This piece carries everything in a small two-wheeled classroom robot for hard indoor floors. Datum: x forward, y left, z up from its underside, 19 mm above the floor.
- Wheels 69 mm across and 8 wide, at y ±40, axle at x 1, z 15, turn inside its outline.
- Drives: lugs 1.6 × 2.5 at x 3.5 and −43, y ±17.25, end at z 1.6. Their feet take 2.9 mm screws from below at x −15 and −33, y ±29.8.
- Boards: undersides at z 11.4, 2.2 mm screws at (20.2, 0), (20.2, ±26), (3.6, 0), (−29.5, 0). Another at z 28.4, one 2.9 × 19 screw at (−13, 0), pressed with 50 N.
- Below: cell holder, M2.5 screws at (12.5, 0), (31.5, 0). Its cells reach z −16.2 and must not strike the floor when the nose dips. Its 7.9 × 4.5 plug passes up near x −21.5.
- Caster: M3 bolt at (−50, 0), tip at z 7.5; lock nut 4.6 high, flange 8.
- Limit 150 × 135 mm; 20,000 a year.

One ABS moulding replaces a plate, six spacers and a skid. It is a disc of 121 mm with a nose lobe, 3 mm thick. Slots of 70 × 13.5 mm let the wheels turn inside the outline.

Six posts stand at the board screws, cored from below to avoid thick roots. The tall one is 6 mm across at its top, where 50 N gives 2.6 MPa. A clear bore 9 mm deep leads its long screw down to the pilot.

The lugs drop into pockets that flare by 12° a side, so they find their places. A hole of 6 × 9 mm passes the plug.

The caster's nut is sunk 1 mm. It then ends at z 6.6 and the bolt passes right through its locking insert; on the flat deck the tip would stop 0.1 mm short.

Under the nose, at x 47, a skid reaches z −17.2. That is 1 mm lower than the cells and further forward, so it lands first.

The model, in CadQuery:

```python
"""Base."""

import cadquery as cq

DRAFT, BORE_DRAFT = 1, 0.6
NO4_PILOT, NO4_CLEAR = 2.3, 3.2  # No. 4 (2.9) tapping screws
NO2_PILOT = 1.7
M25_CLEAR, M3_CLEAR = 2.8, 3.2
TYRE_D = 68
AXLE_X, AXLE_Z = 1, TYRE_D / 2
MARK_D = 4
MARK_DEEP = 0.1
BASE_Z, BASE_T, BASE_R, BASE_EDGE = 19, 3, 60.5, 0.6
NOSE_X, NOSE_R = 39, 30
SLOT_L, SLOT_W, SLOT_Y = 70, 13.5, 40.2  # the stretched tyre clears the front end by 1.5, and by 1 with all play taken up
WINDOW_L, WINDOW_W, WINDOW_X, WINDOW_Y = 9, 23, 43, 17.5
CORNER_R, ROOT_R = 1.5, 0.5
SPARE_D = 3
SPARE_HOLES = [(62, 11), (39.5, 35), (3, 53.7), (-5, 53.7), (-42.5, 39.5)]
REAR_HOLES = [(-43, 31), (-43, 23), (-49, 23)]
EJECTOR_MARKS = [(54.5, 17.5), (27, 50.3), (-27, 50.3), (-48, 33)]
NOSE_MARK_X = 63
LEAD_HOLE_X, LEAD_HOLE_L, LEAD_HOLE_W = -21.5, 6, 9  # passes the battery's plug
POST_D, MAIN_POST_D, POST_PILOT_L, POST_CORE, LEAD_IN = 5, 6, 7, 0.8, 0.3
MAIN_POST_GUIDE = 9  # a clear bore leads the long screw down to its pilot
SKID_X, SKID_D, SKID_CORE, SKID_CLEAR = 47, 6, 3.2, 1.8  # on the stretched tyres it clears the floor by 2.7
GEARBOX_Y = 16
OUTER_DEEP = 10
CASE_SCREW_X = -25
LUG_X, LUG_T, LUG_W, LUG_PLAY, LUG_POCKET_DRAFT = (2.5, -44), 1.6, 2.5, 0.15, 12
FOOT_SCREW_X, FOOT_SCREW_Z = 9, 3.8  # the screws grip the foot's 4, and their points stand out of it
BRACKET_X, BRACKET_Y = AXLE_X + CASE_SCREW_X, GEARBOX_Y + OUTER_DEEP
CASTER_X = -50
LOCK_NUT_FLANGE_D = 8
LOCK_NUT_SUNK = 1
HOLDER_X = 22
HOLDER_SCREW_X = 9.5
BOARD_T = 1.6
CONTROL_FRONT = 23
CONTROL_TOP = 49
SENSOR_FRONT = 50.2
SENSOR_TOP = 32
LUG_REACH = CONTROL_TOP - BOARD_T - AXLE_Z
LINK_BOARD_TOP = SENSOR_TOP
HOLE_ROW, HOLE_SPAN = 2.8, 26
MAIN_SCREW = (0, 36)
CONTROL_HOLES = [(-HOLE_SPAN, HOLE_ROW), (0, HOLE_ROW), (HOLE_SPAN, HOLE_ROW), (0, 19.4), MAIN_SCREW, (0, 52.5)]
SENSOR_AHEAD = SENSOR_FRONT - CONTROL_FRONT
SENSOR_SCREWS = [(a, HOLE_ROW + SENSOR_AHEAD) for a in (-HOLE_SPAN, 0, HOLE_SPAN)]
LINK_SCREWS = [CONTROL_HOLES[3], CONTROL_HOLES[5]]


def both_sides(points):
    return [(x, s * y) for x, y in points for s in (1, -1)]


def rounds(points, d, z, height, taper=0):
    return cq.Workplane(origin=(0, 0, z)).pushPoints(points).circle(d / 2).extrude(height, taper=taper)


POSTS = [*[((SENSOR_FRONT - back, -a), POST_D, SENSOR_TOP, NO2_PILOT, 0) for a, back in SENSOR_SCREWS],
         *[((CONTROL_FRONT - back, -a), POST_D, LINK_BOARD_TOP, NO2_PILOT, 0) for a, back in LINK_SCREWS],
         ((CONTROL_FRONT - MAIN_SCREW[1], 0), MAIN_POST_D, CONTROL_TOP, NO4_PILOT, MAIN_POST_GUIDE)]
FOOT_SCREWS = both_sides([(BRACKET_X + s * FOOT_SCREW_X, BRACKET_Y + FOOT_SCREW_Z) for s in (1, -1)])
HOLDER_SCREWS = [(HOLDER_X + s * HOLDER_SCREW_X, 0) for s in (1, -1)]

outline = cq.Sketch().circle(BASE_R).push([(NOSE_X, 0)]).circle(NOSE_R).reset().clean()
base = (
    cq.Workplane()
    .placeSketch(outline)
    .extrude(BASE_T, taper=DRAFT)
    .faces(">Z")
    .edges()
    .fillet(BASE_EDGE)
)

openings = (
    cq.Sketch()
    .push(both_sides([(0, SLOT_Y)]))
    .rect(SLOT_L, SLOT_W)
    .reset()
    .push(both_sides([(WINDOW_X, WINDOW_Y)]))
    .rect(WINDOW_L, WINDOW_W)
    .reset()
    .push([(LEAD_HOLE_X, 0)])
    .rect(LEAD_HOLE_L, LEAD_HOLE_W)
    .reset()
    .vertices()
    .fillet(CORNER_R)
    .reset()
)
base = base.cut(cq.Workplane().placeSketch(openings).extrude(BASE_T, taper=-DRAFT))

base = (
    base.cut(rounds(both_sides(SPARE_HOLES + REAR_HOLES), SPARE_D, 0, BASE_T))
    .cut(rounds(FOOT_SCREWS, NO4_CLEAR, 0, BASE_T))
    .cut(rounds(HOLDER_SCREWS, M25_CLEAR, 0, BASE_T))
    .cut(rounds([(CASTER_X, 0)], M3_CLEAR, 0, BASE_T))
)

# A seat for the caster's nut, and pockets for the gearboxes' lugs
base = base.cut(
    rounds([(CASTER_X, 0)], LOCK_NUT_FLANGE_D + 2 * LEAD_IN, BASE_T - LOCK_NUT_SUNK, LOCK_NUT_SUNK, -DRAFT)
)
lug_pockets = (
    cq.Sketch()
    .push(both_sides([(AXLE_X + x, GEARBOX_Y + LUG_W / 2) for x in LUG_X]))
    .rect(LUG_T + 2 * LUG_PLAY, LUG_W + 2 * LUG_PLAY)
    .reset()
    .vertices()
    .fillet(2 * LUG_PLAY)
    .reset()
)
base = base.cut(
    cq.Workplane(origin=(0, 0, AXLE_Z - LUG_REACH - BASE_Z))
    .placeSketch(lug_pockets)
    .extrude(BASE_T, taper=-LUG_POCKET_DRAFT)
)

# The skid, cored from below
skid_end = SKID_CLEAR - BASE_Z
base = (
    base.union(rounds([(SKID_X, 0)], SKID_D, skid_end, -skid_end, -DRAFT))
    .edges(cq.selectors.NearestToPointSelector((SKID_X, 0, 0)))
    .fillet(ROOT_R)
    .cut(rounds([(SKID_X, 0)], SKID_CORE, skid_end, -skid_end, BORE_DRAFT))
)

base = base.cut(rounds(both_sides(EJECTOR_MARKS) + [(NOSE_MARK_X, 0)], MARK_D, BASE_T, -MARK_DEEP))

# Posts for the boards, piloted from above and cored from below
for at, d, board_top, pilot, guide in POSTS:
    top = board_top - BOARD_T - BASE_Z
    base = (
        base.union(rounds([at], d, top, BASE_T - top, -DRAFT))
        .edges(cq.selectors.NearestToPointSelector((*at, BASE_T)))
        .fillet(ROOT_R)
    )
    mouth = top - guide
    if guide:
        base = base.cut(rounds([at], NO4_CLEAR, mouth, guide, -BORE_DRAFT))
    base = (
        base.cut(rounds([at], pilot, mouth, -POST_PILOT_L - 1, BORE_DRAFT))
        .copyWorkplane(cq.Workplane(origin=(0, 0, mouth)))
        .pushPoints([at])
        .cskHole(pilot, pilot + 2 * LEAD_IN, 90, depth=2 * LEAD_IN)
        .cut(rounds([at], pilot + POST_CORE, 0, mouth - POST_PILOT_L, DRAFT))
    )

result = base
```
